Two of these per crane wheel block, 800 a year, each hold a 22216 bearing (140 × 33 mm) in the frame, under 91 kN radially and 15.7 kN outward. From the frame's outer face, the frame's 165 mm seat runs 29.4 mm inward; the bearing's centre is 24.1 mm inward and must slide 4.5 mm either way, a 100 × 120 × 12 mm seal lies 46.6 to 58.6 mm inward, the wheel's hub comes to 62.8 mm inward, and a 140 mm bore circlip's outer face is 1.2 mm outward, with a 15.2 mm deep cover beyond it. The frame has M10 threads on a 185 mm circle at -131.25°, -63.75°, -41.25°, 26.25° and 48.75° from the load, mirrored on the far side. Its seat wraps only the half between the first and the last of these; the other half is open, 166 mm wide toward 138.75°, so that the wheel set leaves whole, and the bearing is greased from there through an M10x1 nipple.

Ductile iron suits a stout ring with a flange, and sand casting forms the lug and its pockets; the fits are then turned. The barrel is 164.96, so it slips into the seat and carries the load there, not on the screws.

The flange's holes are at ±11.25°, ±78.75° and ±101.25° about its own centreline. Being symmetrical, one casting fits both sides when turned over, and one of the six holes stays empty. The lug is 210 across over 225° only; the rest is a 172 ring.

The bore is 140.02, so the bearing's outer ring slides. It runs 5.7 mm further in than the bearing, room for the 4.5 mm shift. Side thrust on the circlip groove is only 15.7 kN/(π × 142 × 2) = 18 N/mm². The seal stops against a shoulder open to 106. A duct 20 long and 2 deep leads from the nipple's hole to the bearing's grease groove, and covers it at both ends of the shift.

CAD program (OpenSCAD, mm):

```openscad
// Housing. Z = 0 is the face that bears on the frame's outer face, and +z runs outward.
// +x is the lug's centreline, at -52.5 degrees from the load.
// BEARING_AT, BEARING_END, SHIM_AT, BORE_CLIP_AT, COVER_AT, SEAL_AT and HOUSING_AT are measured
// outward from the wheel's middle plane, which lies 105.6 inward of z = 0.

$fn = 180;

BOX_W = 203.2;
SEAT_D = 165;  // H7
PAD_T = 4;
SCREW_HOLE = 11;
CHAMFER = 1;
BEARING_OD = 140;
BEARING_B = 33;
BEARING_AT = 65;
BEARING_SEAT = BEARING_OD + 0.02;  // H7: the outer rings slide when the gauge is set
BEARING_END = BEARING_AT + BEARING_B;
SHIM_THICK = 3.5;
SHIM_THIN = 1;
END_FLOAT = 0.3;  // a side; thin shims are sold in steps of 0.1 to correct it
// DIN 472, 140
BORE_CLIP_T = 4;
BORE_GROOVE_D = 144;
BORE_GROOVE_W = 4.15;
SHIM_AT = BEARING_END + END_FLOAT;
GAUGE_SHIFT = SHIM_THICK + SHIM_THIN;
BORE_CLIP_AT = SHIM_AT + GAUGE_SHIFT;
COVER_AT = BORE_CLIP_AT + BORE_CLIP_T;
SEAL_OD = 120;
SEAL_W = 12;
SEAL_AT = 47;
// the seal is pressed against a shoulder
SEAL_STOP_D = 106;
SEAL_STOP_T = 2.5;
SEAL_LEAD_L = 1.5;
SEAL_LEAD_ANGLE = 20;
HOUSING_AT = BOX_W / 2 + PAD_T;
BARREL_L = 33;
BARREL_PLAY = 0.04;
TAIL_R = 70;
RELIEF_W = 2;
RELIEF_DEPTH = 0.5;
LUG_D = 210;
LUG_T = 11;
LUG_SPAN = 225;
LUG_R = 5;
LUG_FILLET = 10;
RING_D = 172;
DRAFT = 2;
NOSE_D = 160;
NOSE_H = 19.5;
NOSE_R = 1.5;
BOLT_PCD = 185;
PAIR_STEP = 90;
PAIR_SPREAD = 22.5;
POCKET_W = 12;
POCKET_DEPTH = 5;
POCKET_SPAN = 45;
POCKET_DRAFT = 3;
POCKET_R = 2;
POCKET_ANGLES = [-PAIR_STEP / 2, PAIR_STEP / 2];
SEAL_FLOOR = SEAL_AT - HOUSING_AT;
HOUSING_BACK = SEAL_FLOOR - SEAL_STOP_T;
BORE_FLOOR = SEAL_FLOOR + SEAL_W + 0.3;  // leaves the bearing room to follow the shims
NIPPLE_D = 10;
NIPPLE_AT = -9.5;
NIPPLE_SPOT = 14;
NIPPLE_SEAT = 81.5;
// from the nipple to the bearing's grease groove
DUCT_D = 25;
DUCT_W = 20;
DUCT_DEPTH = 2;
DUCT_AT = -30;
BOLT_ANGLES = [for (pair = [-1, 0, 1], side = [-1, 1]) pair * PAIR_STEP + side * PAIR_SPREAD / 2];
eps = 0.01;

barrel = (SEAT_D - BARREL_PLAY) / 2;
bore = BEARING_SEAT / 2;
nose = NOSE_D / 2;
seal = SEAL_OD / 2;
stop = SEAL_STOP_D / 2;

function polar(r, angle) = [r * cos(angle), r * sin(angle)];

// Points of an arc in n steps, without the first and last few if skip is set.
function arc(centre, r, from, to, n = 8, skip = 0) =
    [for (i = [skip : n - skip]) centre + polar(r, from + (to - from) * i / n)];

// The housing's flange: a ring with a lug round most of it, drawn in by inset.
function lug_outline(inset = 0) =
    let (
        end = LUG_SPAN / 2,
        tip_at = LUG_D / 2 - LUG_R,
        foot_at = RING_D / 2 + LUG_FILLET,
        tip = end - asin(LUG_R / tip_at),
        foot = end + asin(LUG_FILLET / foot_at),
        tip_r = LUG_R - inset,
        foot_r = LUG_FILLET + inset
    )
    concat(
        arc([0, 0], LUG_D / 2 - inset, -tip, tip, 120, 1),
        arc(polar(tip_at, tip), tip_r, tip, end + 90, 16),
        arc(polar(foot_at, foot), foot_r, end + 270, foot + 180, 24),
        arc([0, 0], RING_D / 2 - inset, foot, 360 - foot, 60, 1),
        arc(polar(foot_at, -foot), foot_r, -foot - 180, -end - 270, 24),
        arc(polar(tip_at, -tip), tip_r, -end - 90, -tip, 16)
    );

module lug() {
    bottom = lug_outline();
    top = lug_outline(LUG_T * tan(DRAFT));
    n = len(bottom);
    polyhedron(
        points = concat(
            [for (p = bottom) [p[0], p[1], 0]],
            [for (p = top) [p[0], p[1], LUG_T]]
        ),
        faces = concat(
            [[for (i = [0 : n - 1]) i]],
            [[for (i = [n - 1 : -1 : 0]) n + i]],
            [for (i = [0 : n - 1]) let (j = (i + 1) % n) [i, n + i, n + j, j]]
        ),
        convexity = 4
    );
}

// Half the cross-section of a cast pocket, from its middle outwards.
module pocket_half(above) {
    floor_z = LUG_T - POCKET_DEPTH;
    fillet_x = POCKET_W / 2 - (POCKET_DEPTH - POCKET_R) * tan(POCKET_DRAFT) - POCKET_R / cos(POCKET_DRAFT);
    polygon(concat(
        [[0, floor_z]],
        arc([fillet_x, floor_z + POCKET_R], POCKET_R, -90, -POCKET_DRAFT),
        [[POCKET_W / 2 + above * tan(POCKET_DRAFT), LUG_T + above], [0, LUG_T + above]]
    ));
}

// The room of one cast pocket, about +x, carried on above the lug's face.
module lug_pocket(above = 0) {
    rotate([0, 0, -POCKET_SPAN / 2])
        rotate_extrude(angle = POCKET_SPAN)
            translate([BOLT_PCD / 2, 0]) {
                pocket_half(above);
                mirror([1, 0]) pocket_half(above);
            }
    for (a = [-POCKET_SPAN / 2, POCKET_SPAN / 2])
        rotate([0, 0, a])
            translate([BOLT_PCD / 2, 0, 0])
                rotate_extrude($fn = 48)
                    pocket_half(above);
}

module body() {
    rotate_extrude()
        polygon(concat(
            [
                [0, HOUSING_BACK],
                [TAIL_R, HOUSING_BACK],
                [barrel, -BARREL_L],
                [barrel, -RELIEF_W],
                [barrel - RELIEF_DEPTH, -RELIEF_W],
                [barrel - RELIEF_DEPTH, 0],
                [barrel, LUG_T]
            ],
            arc([nose + NOSE_R, LUG_T + NOSE_R], NOSE_R, 270, 180),
            arc([nose - NOSE_R, NOSE_H - NOSE_R], NOSE_R, 0, 90),
            [[0, NOSE_H]]
        ));
}

module bore_room() {
    rotate_extrude() {
        polygon([
            [0, HOUSING_BACK - eps],
            [stop, HOUSING_BACK - eps],
            [stop, SEAL_FLOOR],
            [seal, SEAL_FLOOR],
            [seal, BORE_FLOOR - SEAL_LEAD_L],
            [seal + SEAL_LEAD_L * tan(SEAL_LEAD_ANGLE), BORE_FLOOR],
            [bore, BORE_FLOOR],
            [bore, NOSE_H - CHAMFER],
            [bore + CHAMFER, NOSE_H],
            [bore + CHAMFER, NOSE_H + eps],
            [0, NOSE_H + eps]
        ]);
        translate([0, COVER_AT - HOUSING_AT - BORE_GROOVE_W])
            square([BORE_GROOVE_D / 2, BORE_GROOVE_W]);
    }
}

module housing() {
    difference() {
        union() {
            lug();
            body();
        }
        bore_room();
        for (a = POCKET_ANGLES)
            rotate([0, 0, a])
                lug_pocket(above = eps);
        for (a = BOLT_ANGLES)
            translate(concat(polar(BOLT_PCD / 2, a), [-eps]))
                cylinder(d = SCREW_HOLE, h = LUG_T + 2 * eps, $fn = 96);
        translate([DUCT_D / 2 - bore - DUCT_DEPTH, 0, DUCT_AT])
            cylinder(d = DUCT_D, h = DUCT_W);
        translate([-NIPPLE_SEAT, 0, NIPPLE_AT])
            rotate([0, -90, 0]) {
                cylinder(d = NIPPLE_SPOT, h = NIPPLE_D, $fn = 96);
                translate([0, 0, bore - barrel])
                    cylinder(d = NIPPLE_D, h = barrel - bore + eps, $fn = 96);
            }
    }
}

housing();
```
